A square steel post, 100 mm wide with 5 mm walls, stands beside a robot and carries a sample tray and a junction box. I need the foot that joins it to the platform.

The post is welded upright on the middle of your part, and the tray is welded over its top, so the tube has no other opening of any size. The platform below is a 12.7 mm steel plate with four M8 threads at ±40 mm and ±78 mm from the post's axis. The post's faces are parallel to that pattern.

Take a person leaning on the tray's rim with 300 N, about 620 mm above the platform, from any side. The floor sees coolant and dust. A socket key must reach the screws with the post in place. We build 300 a year.

The lean gives 300 N x 0.62 m = 186 Nm at the platform. A flat plate under the post carries this. It is plasma-cut from 15.88 mm mild steel, drilled in a jig, and painted after welding.

The plate measures 130 x 200 mm. The long side takes the screws out past the post: their centres lie 28 mm from its face, so the 13 mm heads leave 21 mm for weld and key.

Leaning across the short side is worst for the screws. About the plate's edge, the far pair sits at 105 mm and the near pair at 25 mm, so each far screw pulls about 840 N, which is little for an M8. Strength does not set the thickness.

The holes are 9 mm, which lets the welded post settle on its threads. A 40 mm hole in the middle vents the tube, which the tray closes at the top. The corners are rounded to 12 mm.

The model, in FreeCAD:

```python
"""Post foot."""

import FreeCAD as App
import Part
from FreeCAD import Vector

FOOT_T = 15.88
POST_FOOT_W, POST_FOOT_L, POST_BOLT = 130, 200, (40, 78)
CLEAR = {3: 3.4, 4: 4.5, 5: 5.5, 6: 6.6, 8: 9, 10: 11, 12: 13.5, 16: 17.5}


def both(size):
    return (-size, size)


POST_BOLTS = [Vector(x, y, 0) for x in both(POST_BOLT[0]) for y in both(POST_BOLT[1])]
POST_FOOT_HOLES = [Part.makeCylinder(CLEAR[8] / 2, FOOT_T, p) for p in POST_BOLTS]


def post_foot_blank():
    blank = Part.makeBox(POST_FOOT_W, POST_FOOT_L, FOOT_T, Vector(-POST_FOOT_W / 2, -POST_FOOT_L / 2, 0))
    corners = [e for e in blank.Edges if abs(e.CenterOfMass.z - FOOT_T / 2) < 0.01]
    blank = blank.makeFillet(12, corners)
    return blank.cut(Part.makeCylinder(20, FOOT_T))  # vents the post


foot = post_foot_blank().cut(POST_FOOT_HOLES)

result = foot
Part.show(result)
```
